Two ball bearings sit at the ends of a bore in a robot's ankle. Something must hold their inner rings apart while a screw clamps the whole stack.

Requirements:
- Distance between the inner rings' facing sides: 10.1 mm.
- Inner rings: 15 mm bore, 17.9 mm outside. Shields start just beyond that and must not be touched.
- The bore round the part is 23.92 mm and turns against it.
- A 14.99 mm axle is pushed through both bearings last, when nobody can see or reach the part.
- Clamping force: up to 2 kN, which must not fade with time.
- Dry indoor use. Ten a year.

A sleeve of 6061 aluminium keeps its length under a lasting clamp, where a printed one would creep. It is turned and bored from bar, then faced to 10.1 mm at the second end.

The outside is 17.5 mm, just inside the rings' 17.9 mm, so the ends press on the rings and miss the shields. The bore is 15.1 mm, which lets the axle slide. With its 0.3 mm chamfers, each end face keeps about 47 mm², so 2 kN gives 43 MPa, well below yield.

A plain sleeve would drop to the bottom of the bore before the axle arrives. A collar in the middle, 23.5 mm across and 1.5 mm wide, lets it sag only 0.2 mm; the chamfer then leads the axle in. Once the axle is through, the collar runs clear of the bore all round.

CAD program (build123d, mm):

```python
"""Ankle spacer."""

from build123d import *

LEAD_IN = 0.3
LINK_T = 8.3
LINK_GAP = 1.4
PIVOT_W = 5.0
PIVOT_FLANGE_T = 1.1
BOSS_L = 2 * LINK_T + LINK_GAP
FLANGE_FLOAT = 0.3
KNEE_STACK = 2 * PIVOT_W  # the knee's bearings lie against each other
SPOT_DEPTH = (LINK_T + FLANGE_FLOAT + 2 * PIVOT_FLANGE_T - KNEE_STACK) / 2
ANKLE_STACK = BOSS_L - SPOT_DEPTH + FLANGE_FLOAT + 2 * PIVOT_FLANGE_T
FOOT_D = 17.5
SPACER_L, SPACER_BORE = ANKLE_STACK - 2 * PIVOT_W, 15.1
COLLAR_D, COLLAR_W = 23.5, 1.5  # keeps the ankle's spacer in line until the axle is in
UP = (Align.CENTER, Align.CENTER, Align.MIN)


def circles(part, diameter):
    return [e for e in part.edges().filter_by(GeomType.CIRCLE) if abs(2 * e.radius - diameter) < 1e-3]


with BuildPart() as spacer:
    Cylinder(FOOT_D / 2, SPACER_L, align=UP)
    with Locations((0, 0, SPACER_L / 2)):
        Cylinder(COLLAR_D / 2, COLLAR_W)
    Hole(SPACER_BORE / 2)
    chamfer(circles(spacer, SPACER_BORE), LEAD_IN)

result = spacer.part
```
